- Job: carries the head of a wall lamp and its cord, and slides through a clamp to set the reach.
- Clamp: two vee-grooved jaws, 34 mm long, made for a 13 mm round. The arm must slide at least 500 mm through them and roll in them.
- Head end: a swivel with an M10 x 1 male thread, 8 mm long.
- Tail end: a bushing with the same thread.
- A 6 mm cord runs right through. Near the tail a flat-ended nylon screw, M5 x 6 mm, must squeeze it to 4.5 mm from the side. It must lie below the surface, clear of the bushing.
- Worst bending: 5 N m at the jaws.
- Visible bare brass that is handled daily, in dry rooms.
- 600 a year.

Hard-drawn C260 tube is straight, smooth and ready to slide, so the work is sawing, facing and tapping. The jaws fix the outside at 13 mm. A 2 mm wall leaves a 9 mm bore, which passes the cord and is the core size for M10 x 1. Both ends are tapped 16 mm deep straight into the tube, with no soldered inserts.

Length is 610 mm. Less the jaws' 34 mm, that gives 576 mm of slide. Bending where the tube leaves the jaws is 5 N m / 166 mm³ = 30 MPa; even three times that, at the edge of a hole, is low for hard brass.

The nylon screw goes into an M5 cross hole, 22 mm from the tail and past the end thread. Sunk 0.5 mm below the surface, its 6 mm length ends on the tube's axis. The far side of the bore is 4.5 mm away, which is the squeeze wanted. The hole is drilled in a jig through one wall only.

CAD program (FreeCAD, mm):

```python
"""Adjustable arm."""

import FreeCAD as App
import Part
from FreeCAD import Vector

NIPPLE_D = 10
M5 = 5
TUBE_D = 13
TUBE_WALL = 2
ARM_L = 610
TAPPED_L = 16
GRUB_AT = 22

tube = Part.makeCylinder(TUBE_D / 2, ARM_L)
bore = Part.makeCylinder(TUBE_D / 2 - TUBE_WALL, ARM_L)
bottom_tap = Part.makeCylinder(NIPPLE_D / 2, TAPPED_L)
top_tap = Part.makeCylinder(NIPPLE_D / 2, TAPPED_L, Vector(0, 0, ARM_L - TAPPED_L))
arm = tube.cut(bore).cut(bottom_tap).cut(top_tap)

grub_hole = Part.makeCylinder(
    M5 / 2, TUBE_D / 2, Vector(0, -TUBE_D / 2, GRUB_AT), Vector(0, 1, 0)
)

result = arm.cut(grub_hole)
Part.show(result)
```
